- Purpose: a lever in an indoor drive base. A rear castor pushes one end up, and the other end presses down on a neighbouring arm through a rubber link.
- Datum: the pivot axis; x forward, z up.
- Pivot: a tube with a 38 mm spigot, fixed in the arm.
- Castor: swivel at x = -144, under a carrier plate 56 long and 8 thick whose underside is at z = 34. A notch in each end of the plate, 6 deep and 12.2 wide, takes the lever.
- Link: flat steel top, 30 across, centred at x = 211, z = 4. It tilts and slides slightly as both arms move.
- In the way: frame brackets with undersides at z = 35, at x = 26 to 30 and x = 182 to 186 (the front one is the stop for the link's end on its way up, at 2.8 degrees); the deck at z = 84; and a wheel mount from x = 69 to 131 with its top at z = 32, which can rise 13 mm at its front end and 18 at its rear.
- Load: 900 N up at the castor, whose wheels stand up to 20 mm off the swivel axis. The link's end swings about 3 degrees up and 2 down.
- 600 needed yearly, for dry floors.

The lever must duck under two brackets and climb over a moving wheel mount between them. A profile cut from plate does that in one piece, so it is laser-cut from 12 mm S355, with the pivot tube and the castor's carrier welded in.

With the castor's wheels trailing, the toe force is 900 × 164 / 211 = 700 N. The weakest place is the bridge over the wheel mount, about 23 mm deep. There the moment is 700 × 142 = 99 N m, and the stress 99,000 / 1,058 = 94 MPa, about a quarter of yield.

The neck passes 4 mm under the rear bracket. That is enough, because it lies only 30 mm from the pivot and hardly moves. The bridge's underside is higher at the rear, where the mount rises most.

The toe is crowned to a 25 mm radius, so it rolls on the link and doesn't dig in with an edge. At the castor end two fingers grip the carrier plate and stop 0.5 mm short of its underside, clear of the castor.

CAD program (CadQuery, mm):

```python
"""Castor arm, drawn flat: x is forward, y is the brief's z, and the pivot's axis is at (-106, 66). It passes under both frame brackets (outriggers) and over the wheel mount (axle pad); its crowned toe rolls on the link."""

import math
import cadquery as cq

AXLE_X = -6
CASTOR_X = 250
CASTOR_H = 100
PIVOT_X = -106
PIVOT_Z = 66
LINK_X = 105
TUBE_SPIGOT = 38
ARM_T, ARM_EYE, ARM_NECK, ARM_TOP, TOE_TOP, TOE_R, TOE_SLOPE = 12, 28, 97, 142, 92, 25, 12
PAD_T = 8
PAD_NOTCH = 6
TAB_PLAY = 0.2
CASTOR_PAD = (56, 76)
AXLE_PAD_L = 62
AXLE_PAD_Z = 90
LINK_PAD_Z = 42
PAD_TOP, AXLE_PAD_TOP, LINK_PAD_TOP = CASTOR_H + PAD_T, AXLE_PAD_Z + PAD_T, LINK_PAD_Z + PAD_T
LINK_D = 30
LINK_H = 20
OUTRIGGER_X = 76


def outline(*points):
    """A polygon; a third number rounds that corner."""
    corners = [p[:2] for p in points]
    shape = cq.Sketch().polygon(corners + corners[:1])
    for p in points:
        if len(p) > 2:
            shape = shape.reset().vertices(cq.selectors.NearestToPointSelector((*p[:2], 0))).fillet(p[2])
    return shape.reset()


slope, heel, shoulder, under = math.radians(TOE_SLOPE), -CASTOR_X - CASTOR_PAD[0] / 2, -CASTOR_X + CASTOR_PAD[0] / 2, CASTOR_H + 0.5
tip, back, front = LINK_PAD_TOP + LINK_H + TOE_R - TOE_R / math.cos(slope), AXLE_X - AXLE_PAD_L / 2 - 6, AXLE_X + AXLE_PAD_L / 2 + 8
sole = lambda reach: (LINK_X + reach, tip + abs(reach) * math.tan(slope))
toe = [(*sole(-40), 15), (*sole(0), TOE_R), (*sole(LINK_D / 2), 3), (LINK_X + LINK_D / 2, TOE_TOP - 8, 5), (OUTRIGGER_X + 10, TOE_TOP, 20)]
top = [(OUTRIGGER_X - 6, TOE_TOP, 5), (OUTRIGGER_X - 24, ARM_TOP - 6, 20), (10 - OUTRIGGER_X, ARM_TOP, 15), (4 - OUTRIGGER_X, ARM_NECK, 5), (PIVOT_X - 10, ARM_NECK, 60), (shoulder - 4, PAD_TOP + 22, 30), (heel, PAD_TOP + 8, 4)]
grip = [(heel, under), (heel + PAD_NOTCH - TAB_PLAY, under), (heel + PAD_NOTCH - TAB_PLAY, PAD_TOP), (shoulder - PAD_NOTCH, PAD_TOP), (shoulder - PAD_NOTCH, under), (shoulder + 4, under, 6)]
low = [(PIVOT_X - 58, PIVOT_Z + 10, 25), (PIVOT_X - 14, PIVOT_Z - ARM_EYE, ARM_EYE), (PIVOT_X + 14, PIVOT_Z - ARM_EYE, ARM_EYE), (back, PIVOT_Z + 10, 30), (back, AXLE_PAD_TOP + 20, 6), (front, AXLE_PAD_TOP + 13, 15)]
profile = (
    outline(*toe, *top, *grip, *low)
    .push([(PIVOT_X, PIVOT_Z)])
    .circle((TUBE_SPIGOT + TAB_PLAY) / 2, mode="s")
    .reset()
)
arm = cq.Workplane("XY").placeSketch(profile).extrude(ARM_T / 2, both=True)

result = arm
```
